- Lower half of a drone's removable battery case. 30,000 a year.
- Holds three lithium pouch cells, each 46 x 63 x 9.5 mm, stacked flat, the lowest glued to the floor and the others each to the one below. They swell with age and must not be pinched or pierced.
- Datum: x from the mid-plane, y back from the bay's front guides, z from the pack's foot.
- The bay's guides leave 49.4 x 73.8 mm at the foot and open by 0.6° a side upward.
- A blade connector enters from below at y = 4.7. Its socket in the pack is 26 x 5.4 mm and 6.5 high, with screw ears at x = ±15.4 whose undersides are at z = 5.5. It takes the push and pull of every battery change.
- The lid, of the same plastic, is joined at z = 31.1; its skirt goes outside.
- Drops from the hand; fire must not spread from a failed cell.

Cells first: the stack is 28.5 mm high, and on a 1 mm floor, with 0.3 mm of mica under it and over it, it ends at 30.1 mm, below the lid's joint at 31.1. So nothing of the tray stands over them when they swell.

The case measures 49 x 73.4 mm at its foot, 0.2 mm clear of the guides all round. Its walls lean outward by 0.6°, as the guides do, so that play stays the same all the way up and the mould has its draft. Walls of 1 mm leave 47 mm inside, and 46.4 mm between their mica linings for the 46 mm cells. The outer bottom edge is rounded by 1.5 mm and leads the pack into the bay.

Two 4 mm bosses carry the connector's ears, so plugging forces go into the floor and not into the wires. Between connector and cells stands a fence 0.9 mm thick, its top at z = 8; it keeps the lowest cell, which reaches from z = 1.3 to 10.8, from sliding onto the contacts in a fall. The two cells above it are held by their glue.

The material is a V0 flame-retardant PC-ABS, injection moulded, which also welds to the lid.

V0 only means that the plastic goes out once a small flame is gone; a failed cell can pass 600 °C and melts through a bare 1 mm wall. So 0.3 mm of mica is glued on the floor under the cells, along all four walls and over the top cell, with a window for the thermistor there. It weighs about 8 g and keeps the flame off the plastic that it covers, though the plastic behind it still softens. Ahead of the fence the floor stays bare, for the connector, and so does the lid above. The cells' tabs face that end, and a pouch often bursts at its tabs, so flame can still burn through there.

The pack still does not keep fire from spreading, because a failed cell lights the cell that lies against it. That takes sheets between the cells that stop heat as well as flame: 1.5 mm of aerogel. From a cell at 600 °C such a sheet passes about 33 W to the next one; 0.5 mm of mica would pass over 800 W. With cells of 9.5 mm the stack would end at 33.1 mm, 2 mm above the joint, and be pinched under the lid. Two aerogel sheets of 0.5 mm would just reach the joint, but pass about 100 W each and take the room for swelling. So no cure lies within the brief, and the lead engineer must choose before the tray is made:

- Cells 8 mm thick. This costs about a sixth of their charge and needs the buyer's consent. The stack then ends at 28.6 mm, 1.5 mm lower than now, and the tray stays as it is.
- Cells of 9.5 mm under a joint and lid 3 mm higher, for which the drone's back must rise too.

Whether either holds the fire must be shown by burning a cell in a complete pack, and whether the glued sheets hold the cells in a fall, by dropping one. The model below is of the tray alone, without its mica.

CAD program (FreeCAD, mm):

```python
"""Battery tray. The brief's y = 0 lies at y = -16.1 here, and its z = 0 at z = 56.2."""

import math
import FreeCAD as App
import Part
from FreeCAD import Vector

GAP = 0.1  # at seams
PILOT_D = 1.35
BOSS_D = 4
CASE_WALL, CASE_X, CASE_FRONT, CASE_REAR = 1, 24.5, -15.9, 57.5
CASE_Z = 56.2
CASE_SPLIT = 87.3
BATTERY_PLUG_Y = -11.4
BATTERY_PLUG = (26, 5.4)
BATTERY_EAR_X = 15.4
SOCKET_H = 6.5
SOCKET_RIM_T = 1
FENCE_Y, FENCE, FENCE_H = -7.95, (35, 0.9), 8  # between the socket and the cells


def tan(degrees):
    return math.tan(math.radians(degrees))


def oblong(u0, u1, v0, v1, z, radius):
    """A closed wire at height z, with rounded corners."""
    r, k = radius, radius * (1 - math.sqrt(0.5))
    corners = [
        (Vector(u0, v0 + r, z), Vector(u0 + k, v0 + k, z), Vector(u0 + r, v0, z)),
        (Vector(u1 - r, v0, z), Vector(u1 - k, v0 + k, z), Vector(u1, v0 + r, z)),
        (Vector(u1, v1 - r, z), Vector(u1 - k, v1 - k, z), Vector(u1 - r, v1, z)),
        (Vector(u0 + r, v1, z), Vector(u0 + k, v1 - k, z), Vector(u0, v1 - r, z)),
    ]
    edges = []
    for i, (start, crown, end) in enumerate(corners):
        edges.append(Part.Arc(start, crown, end).toShape())
        edges.append(Part.LineSegment(end, corners[(i + 1) % 4][0]).toShape())
    return Part.Wire(edges)


def centred(u, v, wide, long, z):
    """A closed rectangular wire at height z."""
    u0, u1, v0, v1 = u - wide / 2, u + wide / 2, v - long / 2, v + long / 2
    return Part.makePolygon([Vector(u0, v0, z), Vector(u1, v0, z), Vector(u1, v1, z), Vector(u0, v1, z), Vector(u0, v0, z)])


def rounded(solid, radius):
    """With the edges of its lowest face rounded."""
    low = min(v.Z for v in solid.Vertexes)
    return solid.makeFillet(radius, [e for e in solid.Edges if e.CenterOfMass.z < low + 0.01])


def peg(u, v, d, start, end, draft):
    """A round boss, pin or hole from start to end; it narrows by the draft on its way."""
    high = abs(end - start)
    return Part.makeCone(d / 2, d / 2 - high * tan(draft), high, Vector(u, v, start), Vector(0, 0, math.copysign(1, end - start)))


def pilot(x, y, z, way, deep):
    """The cored hole of a thread-forming screw, from z upward (1) or downward (-1)."""
    return peg(x, y, PILOT_D + 0.05, z, z + way * deep, 0.55)


def pair(shape):
    """A feature on the right and its twin on the left."""
    return [shape, shape.mirror(Vector(0, 0, 0), Vector(1, 0, 0))]


def case_plan(z, wall=0):
    """The case's outline at height z, or the one that lies a wall inside."""
    by = wall + (CASE_Z - z) * tan(0.6)
    return oblong(-CASE_X + by, CASE_X - by, CASE_FRONT + by, CASE_REAR - by, z, 2.2 - by)


seat = CASE_Z + SOCKET_H - SOCKET_RIM_T

tray = rounded(Part.makeLoft([case_plan(CASE_Z), case_plan(CASE_SPLIT)], True, True), 1.5 * CASE_WALL)
room = Part.makeLoft([case_plan(CASE_Z + CASE_WALL, CASE_WALL), case_plan(CASE_SPLIT + 1, CASE_WALL)], True, True)
tray = tray.cut(rounded(room, CASE_WALL / 2))  # room for the cells and 0.3 of mica round them

bosses = pair(peg(BATTERY_EAR_X, BATTERY_PLUG_Y, BOSS_D, CASE_Z + 0.5, seat, 0.6))  # the socket is screwed on these
fence_draft = 2 * (FENCE_H - 0.5) * tan(0.55)
fence = Part.makeLoft([
    centred(0, FENCE_Y, FENCE[0], FENCE[1], CASE_Z + 0.5),
    centred(0, FENCE_Y, FENCE[0] - fence_draft, FENCE[1] - fence_draft, CASE_Z + FENCE_H),
], True, True)
tray = tray.multiFuse(bosses + [fence]).removeSplitter()

for hole in pair(pilot(BATTERY_EAR_X, BATTERY_PLUG_Y, seat, -1, deep=4.4)):
    tray = tray.cut(hole)
plug_x, plug_y = BATTERY_PLUG[0] + GAP, BATTERY_PLUG[1] + GAP
tray = tray.cut(Part.makeBox(plug_x, plug_y, 3, Vector(-plug_x / 2, BATTERY_PLUG_Y - plug_y / 2, CASE_Z - 1)))

result = tray
Part.show(result)
```
